On the inner edge of a folding ruler's end leg, this small piece carries one end of the hinge pivot. Measure from the leg's hinge end (x 0) and outside face (y 0); the inside face is y 4.5 mm.
- Recess in the leg's edge: 0.8 mm deep, x 0 to 15.1. The piece must finish flush.
- Pivot: 1.97 mm shank on the axis (0, 4.5), with its head flush in the outer face.
- Two 1.6 mm pins cross the leg at x 5.5 and 12, y 2.25, also flush.
- The facing leg's edge is notched to a 2.6 mm radius about the axis, and meets x 0 when the hinge is open.
- Worst pull on the axis: 215 N, along the leg.
- Damp, sweat and dust. Two hands exist; 20,000 of this one are needed yearly.

The pull acts 2.25 mm above the pins, so it also tries to turn the leaf. Pins 6.5 mm apart resist this: each takes half of 215 N along the leg and 215 × 2.25 / 6.5 = 74 N across it, about 130 N in all, or 65 MPa of shear in a 1.6 mm pin.

The leaf is 15 mm long, which leaves 3 mm beyond the last pin's centre and 0.1 mm in the recess. Its eye, 4.6 mm across round a 2 mm hole, clears the facing notch by 0.3 mm. That room is tight, and a brass eye of this size would yield well before the full pull. The eye's free arm, 1.3 mm wide, takes about half the pull on a 1.65 mm lever; held at both ends, it bends under 107.5 × 1.65 / 2 = 89 N·mm. The countersink leaves the arm a section modulus of 0.177 mm³ and an area of 0.96 mm², so bending makes 501 MPa and the direct pull at x 0 adds 112 MPa, about 613 MPa in all. Half-hard C260 yields at about 360 MPa, so it would begin to give at about 126 N; hard C260, at about 435 MPa, would do so at about 153 N. This leaf is therefore cut from half-hard 301 stainless strip instead of brass. The stainless yields at about 760 MPa, so the eye holds to about 215 × 760 / 613 = 267 N.

Half-hard 301 stainless strip, 0.8 mm thick, fills the recess. It is pierced, countersunk 0.4 mm deep on the outer face, blanked with 0.4 mm corners and tumbled.

The part in CadQuery (millimetres):

```python
"""Left outer leaf."""

import math

import cadquery as cq

THICK = 4.5
CORNER = 0.4  # radius on blanked outlines
STRIP = 0.8  # half-hard 301 stainless; a brass eye would yield
LEAF = 15
BARREL = 4.6
KNUCKLE_HOLE = 2
PIN = 1.6
SINK = 0.4
LEAF_PINS = [5.5, 12]

r = BARREL / 2
diagonal = r * math.sqrt(0.5)

# Strip with the barrel's eye round its upper left corner
leaf = (
    cq.Workplane("XY")
    .polyline([(0, 0), (LEAF, 0), (LEAF, THICK), (r, THICK)])
    .threePointArc((-diagonal, THICK + diagonal), (0, THICK - r))
    .close()
    .extrude(STRIP / 2, both=True)
    .edges("|Z")
    .fillet(CORNER)
)

# Holes countersunk in the lower face, where the workplane's y points to -Y
result = (
    leaf.faces("<Z")
    .workplane(origin=(0, 0, 0))
    .pushPoints([(x, -THICK / 2) for x in LEAF_PINS])
    .cskHole(PIN, PIN + 2 * SINK, 90)
    .faces("<Z")
    .workplane(origin=(0, 0, 0))
    .pushPoints([(0, -THICK)])
    .cskHole(KNUCKLE_HOLE, KNUCKLE_HOLE + 2 * SINK, 90)
)
```
